- Gives the lower end of a trolley's handle leg a thread, so that the leg can be bolted down.
- Datum: the leg's end face, on its axis.
- Leg: steel tube, 26.9 mm outside and 22.9 mm inside, with a 1 mm chamfer on its outer edge.
- The end face stands on a flat 4.76 mm plate, so nothing may project below it.
- Bolt: M10 x 20, from below through that plate, clamping with about 18 kN.
- The thread must stay fixed in the leg for good, as no tool can reach it from above.
- The leg is coated after this part is in place.
- Two per trolley, 3,000 a year.

The bolt's pull has to pass from the thread into the tube without anything standing below the end face. The nut is a plain ring turned from S355 bar, 22.5 mm in diameter, which slides into the tube with 0.2 mm of gap all round.

Its lower edge has a 2 mm bevel. Together with the tube's bore this forms a groove that is filled with weld and dressed flush. The weld holds the bore over 2 mm of height at 22.9 mm diameter, so 18 kN gives about 125 MPa in shear.

The ring is 12 mm long, 1.2 times the bolt's diameter, and tapped M10 right through. The bolt reaches 15.2 mm past the plate, so it engages the whole thread and its tip runs free into the hollow leg. The thread is plugged during coating.

CAD program (CadQuery, mm):

```python
"""Leg nut. Welded into a leg's end, in the groove that its bevel leaves, and dressed flush."""

import cadquery as cq

FIT_GAP = 0.2  # all round, between the nut and the tube's bore
HANDLE_D, HANDLE_WALL = 26.9, 2  # 3/4 inch pipe size
LEG_NUT_H, LEG_NUT_BEVEL = 12, 2
BOLT_D = 10
LEG_NUT_D = HANDLE_D - 2 * (HANDLE_WALL + FIT_GAP)

nut = (
    cq.Workplane("XY")
    .circle(LEG_NUT_D / 2)
    .extrude(LEG_NUT_H)
    .faces("<Z")
    .edges()
    .chamfer(LEG_NUT_BEVEL)
    .faces(">Z")
    .workplane()
    .hole(BOLT_D)
)

result = nut
```
